People climbing about an inflatable hire boat need something soft to hold, and anyone may hang on it with 1,000 N. Each hold is sewn to a cloth patch, 240 mm long and at least 96 mm wide, before the patch is bonded to the boat. Some patches lie flat, some along a tube of 210 mm radius, and one on a stern edge that is flat for only 60 mm of its width. Wet hands, salt and sun are normal. One boat has 17, so 2,550 are made a year.

I use one length of 2 mm webbing, 30 mm wide: soft against bare legs, and narrow enough for the 60 mm flat and for the tube, where it lies lengthwise.

Each end is a flat foot of 45 mm, one and a half times the width, which gives room for a box of stitches. Between the feet the webbing rises at 45° to a straight grip of 64 mm, 19 mm clear of the patch. The span between the feet is 118 mm, and the slack webbing lifts further when fingers push under it. Overall it is 208 mm long and stays inside the patch.

With 1,000 N pulled straight up at mid-grip, the bends draw out and the 132 mm of webbing between the feet becomes two straight legs at only 27°. Each then carries 500 N / sin 27°, about 1,100 N, or 18 MPa in its 60 mm² section. The piece is only cut to length and laid over a form for sewing, so one size suits every place.

CAD program (build123d, mm):

```python
"""Handle."""

from build123d import *

WEBBING = 2
HANDLE_WIDTH = 30
HANDLE_FOOT = 1.5 * HANDLE_WIDTH  # box-stitched to a patch, which is then bonded all over
HANDLE = [HANDLE_FOOT, (45, 6), 20, (-45, 10), 64, (-45, 10), 20, (45, 6), HANDLE_FOOT]


def strip_line(steps, thick, rise=0):
    """A strip's edge, rise above its underside; it starts at the origin along x."""
    at, way = Vector(0, rise), Vector(1, 0)
    with BuildLine() as line:
        for step in steps:
            if isinstance(step, tuple):
                edge = JernArc(at, way, step[1] + (thick - rise if step[0] > 0 else rise), step[0])
            else:
                edge = Line(at, at + way * step)
            at, way = edge @ 1, edge % 1
    return line.line, at


def strip_section(steps, thick):
    (under, under_end), (over, over_end) = strip_line(steps, thick), strip_line(steps, thick, thick)
    with BuildSketch() as section:
        with BuildLine():
            add([under, over])
            Line((0, 0), (0, thick))
            Line(under_end, over_end)
        make_face()
    return section.sketch


steps = HANDLE
width = HANDLE_WIDTH
thick = WEBBING

with BuildPart() as strip:
    extrude(Plane.XZ * strip_section(steps, thick), width / 2, both=True)

result = strip.part
```
